- Runs through a robot joint's hollow motor shaft. It keeps the wires off the spinning shaft and carries the output's angle back to an encoder.
- Datum: floor of the seat in the output flange. The seat is 13.8 mm wide and 4 mm deep, and the tube is bonded there.
- Motor shaft: 15 mm bore, from 4.6 to 127.5 mm, turning at 2,000 rpm round the tube.
- Encoder hub: 13.8 mm bore, from 128.1 to 140.8 mm, running in a small ball bearing of its own. It slides on and is held by an M2.5 set screw at 138.7 mm, tightened to 0.1 N m only, and must come off for service.
- Wires: three leads, gripped near the output end by a bought rubber insert for a 12 mm bore. Their plugs pass through first.
- Wire bush: rubber, 10.6 mm wide, fixed to the circuit board behind the encoder. It reaches into the encoder end down to 134.3 mm and stands still while the tube turns.
- Load: the drag of the encoder's small bearing and the light twist of the leads.
- Quantity: 8,000 a year.

Insert and shaft leave little choice: 12 mm inside, 15 mm outside. A 14 × 1 mm drawn tube clears the shaft by 0.5 mm all round and only needs sawing and turning at the ends. Aluminium is stiff enough, since only bearing drag and the leads' light twist load it.

The tube is 140.5 mm long, so it ends 0.3 mm inside the hub's face. The output end is turned to 13.72 mm over 5 mm, which leaves a 0.04 mm film of adhesive in the seat. The encoder end is turned to 13.77 mm over 14 mm: the hub slides on with 0.015 mm of play all round, so it steadies the tube's end and still comes off. The hub's own bearing keeps the encoder ring true. Both diameters run into the 14 mm body over short tapers, and 0.3 mm chamfers outside lead the ends into their seats. Another one inside the encoder end keeps it from cutting the leads while they are threaded; after that the wire bush lies between them and the edge, with 0.7 mm of room all round in the turning bore.

The model, in CadQuery:

```python
"""Large wire tube. z runs from the output end to the encoder end; the brief's datum, the floor of the seat, is at z = -91.3."""

import cadquery as cq

BOND = 0.04
PILOT = 0.015  # play on the radius where the encoder hub slides on
TUBE_R, TUBE_BORE_R, TUBE_END_R, TUBE_SEAT = 7, 6, 6.9, 4
POCKET_DEPTH = 12.3
SHAFT_END = 12.2
COLLAR_Z = 25.5

out = 88  # from the port's axis to the output seam
stack = (13, 16, 24, 4)  # heights of output flange, circular spline, roller bearing and flexspline brim
web = 24  # top of the wall behind the motor
flange_top = stack[0] - out

start, step, end = flange_top - POCKET_DEPTH - TUBE_SEAT, web + SHAFT_END - 1, web + COLLAR_Z - 0.3
points = [(TUBE_BORE_R, start), (TUBE_END_R - BOND, start), (TUBE_END_R - BOND, start + TUBE_SEAT + 1), (TUBE_R, start + TUBE_SEAT + 2),
          (TUBE_R, step - 1), (TUBE_END_R - PILOT, step), (TUBE_END_R - PILOT, end), (TUBE_BORE_R, end)]

body = cq.Workplane("XZ").polyline(points).close().revolve(360, (0, 0), (0, 1))
body = body.faces("<Z").edges(cq.selectors.RadiusNthSelector(-1)).chamfer(0.3)
body = body.faces(">Z").edges().chamfer(0.3)

result = body
```
